Eight parts bins stand on a folded steel tray, 1.5 mm thick, that lies on a cell's deck. The sheet would sag under full bins, so a stiffener goes below each row of four; that makes 200 a year.

Take the tray's flat underside as z = 0 and the middle of its length as x = 0. The deck is at z = -20.5. The underside is flat from x = -508 to 508. Two pins, 8 mm across and 8 high, stand on the deck at x = ±400 on the stiffener's centreline, and it must drop over them to locate the tray. A full row weighs 22 kg. The tray's top has to stay free of screws and marks, because bins slide over it. The tray is lifted off for cleaning, so weight counts. The deck may be damp after mopping.

The deck is close below, so the rib needn't span a metre by itself: it only has to fill the gap and spread the bins' edges. A 20 mm square tube leaves 0.5 mm above the deck. The tray then rests on its own edges when empty, and full bins press the rib down until the deck carries their 22 kg.

With a 1.5 mm wall, a rib weighs about 0.8 kg; a solid bar would weigh 3.1. It is sawn to 1000 mm, 8 mm short of the flat at each end.

An 8.5 mm hole at x = ±400, drilled in the lower wall only, drops over each pin, which stands free in the hollow. The upper wall stays whole and gives a flat strip about 15 mm wide for adhesive, so nothing shows on the tray's top. Standard S235 tube does, zinc plated against the damp.

CAD program (build123d, mm):

```python
"""Board rib. Z is up, and z = 0 is the tube's axis, 10 below the tray's underside."""

import math
from collections import namedtuple
from functools import cache
from build123d import *

SHEET = 1.5
RIB, RIB_CORNER, RIB_LENGTH, RIB_PINS, RIB_PIN_D = 20, 2.5, 1000, 800, 8.5      # square tubes that carry the full bins and take the deck's locating pins
PITCH = {2.5: 0.45, 3: 0.5, 4: 0.7, 5: 0.8, 6: 1.0, 8: 1.25, 12: 1.0, 16: 1.5}
UP = (0, 0, 1)
Holes = namedtuple("Holes", "kind d depth way points blind sink", defaults=(False, 0))


def drill_size(h):
    return round({"tap": h.d - PITCH.get(h.d, 0), "ream": h.d - 0.2}.get(h.kind, h.d), 2)


def drill_depth(h):
    return h.depth + h.blind * {"tap": 3 * PITCH.get(h.d, 0), "ream": 1}.get(h.kind, 0)


def outline(points, plane=Plane.XZ, radius=0):
    """A closed sketch through points; a third number chamfers that corner. On Plane.XZ it is a half section, (r, z)."""
    corners = []
    for k, p in enumerate(points):
        here = Vector(p[0], p[1])
        beside = [Vector(*points[(k + step) % len(points)][:2]) for step in (-1, 1)]
        corners += [here + (q - here).normalized() * p[2] for q in beside] if len(p) > 2 else [here]
    with BuildSketch(plane) as sketch:
        with BuildLine():
            Polyline(*corners, close=True)
        make_face()
        if radius:
            fillet(sketch.vertices(), radius)
    return sketch.sketch


@cache
def hole_shape(h):
    r, core, deep = h.d / 2, drill_size(h) / 2, drill_depth(h)
    mouth = [(0, -0.01), (h.sink / 2, -0.01), (h.sink / 2, 0), (r, h.sink / 2 - r)] if h.sink else [(0, 0), (r, 0)]
    end = [(core, h.depth), (core, deep)] * (core < r) + [(0, deep + core * math.tan(math.radians(20)))] if h.blind else [(0, h.depth)]
    with BuildPart() as hole:
        revolve(outline([*mouth, (r, h.depth), *end]), Axis.Z)
    return hole.part


def cut_holes(patterns):
    """Cuts patterns of holes in the part that is being built."""
    for h in patterns:
        with Locations(*[Plane(p, z_dir=h.way).location for p in h.points]):
            add(hole_shape(h._replace(way=None, points=None)), mode=Mode.SUBTRACT)


def rib_holes():
    return [Holes("drill", RIB_PIN_D, SHEET, UP, [(way * RIB_PINS / 2, 0, -RIB / 2) for way in (-1, 1)])]


with BuildPart() as rib:
    with BuildSketch(Plane.YZ):
        RectangleRounded(RIB, RIB, RIB_CORNER)
        RectangleRounded(RIB - 2 * SHEET, RIB - 2 * SHEET, RIB_CORNER - SHEET, mode=Mode.SUBTRACT)
    extrude(amount=RIB_LENGTH / 2, both=True)
    cut_holes(rib_holes())

result = rib.part
```
